- Closes the top of a small oil cylinder and guides the stem of a vacuum valve that passes through it. Oil is below, vacuum above.
- Datum: the seat around the cylinder's mouth, a flat ring 26 mm across.
- Below the seat: a plain bore of 19 mm to 3 mm deep with a lead-in, an M18 × 1.5 thread to 11 mm, and the 16 mm cylinder.
- Oil enters the cylinder through a 3 mm hole centred 11.5 mm below the seat, which must stay open.
- Stem: aluminium, 5.92 mm in diameter, 5 mm of travel at each start and stop.
- When open, the valve's disc comes down to 4.5 mm above the seat.
- At least 19 mm of room all round the axis, above the seat.
- Standard O-rings: 15.5 × 2 outside, 6 × 1.5 on the stem.
- Oil: 2.6 bar, up to 90 °C.
- 4,000 a year.

This is a screw plug with a close bore. Brass turns quickly from bar and lets an aluminium stem slide without seizing.

Height is tight at both ends. The thread stops 9 mm below the seat, 1 mm above the oil hole's edge. The hexagon is 4 mm high, which leaves 0.5 mm under the open disc. At 27 mm across flats it covers the whole seat.

Under the head, a neck of 15.9 mm holds the outer O-ring. In the 19 mm bore a 2 mm cord has 1.55 mm of room, a squeeze of 22 %, and the head seats metal to metal.

The stem runs in a 6 mm bore 13 mm long. Its O-ring sits in a groove of 8.4 mm diameter and 2 mm width, where 1.24 mm of room squeezes the 1.5 mm cord by 17 %: enough to part oil from vacuum, with little friction.

Oil below and vacuum above push up with 0.36 MPa × 256 mm² (the 19 mm bore less the stem) = 92 N, little for an M18 thread.

The model, in CadQuery:

```python
"""Valve guide. Closes the cylinder and seals the poppet's stem."""

import math

import cadquery as cq

RING_GROOVE = 2
STEM_BORE = 6
GUIDE_THREAD = 18
GUIDE_L = 9
GUIDE_HEX = 27
GUIDE_HEAD = 4
STEM_GROOVE = 8.4
FINE = 1.5


def turned(*profile):
    """A solid of revolution from (diameter, z) points."""
    return (
        cq.Workplane("XZ")
        .polyline([(d / 2, z) for d, z in profile])
        .close()
        .revolve(360, (0, 0), (0, 1))
    )


def stud(d, length, pitch=FINE):
    """A male thread under a shoulder at z = 0, from its tip up, with chamfer and relief."""
    root = d - 1.4 * pitch
    return [(root, -length), (d, 0.7 * pitch - length), (d, -2 * pitch), (root, -2 * pitch), (root, 0)]


STEM_RING_Z = -1

head = (
    cq.Workplane("XY")
    .polygon(6, GUIDE_HEX / math.cos(math.pi / 6))
    .extrude(GUIDE_HEAD)
)
stem_ring = (
    cq.Workplane("XY", origin=(0, 0, STEM_RING_Z))
    .circle(STEM_GROOVE / 2)
    .extrude(RING_GROOVE / 2, both=True)
)

result = (
    turned((0, -GUIDE_L), *stud(GUIDE_THREAD, GUIDE_L), (0, 0))
    .union(head)
    .faces(">Z")
    .workplane(origin=(0, 0, 0))
    .hole(STEM_BORE)
    .cut(stem_ring)
)
```
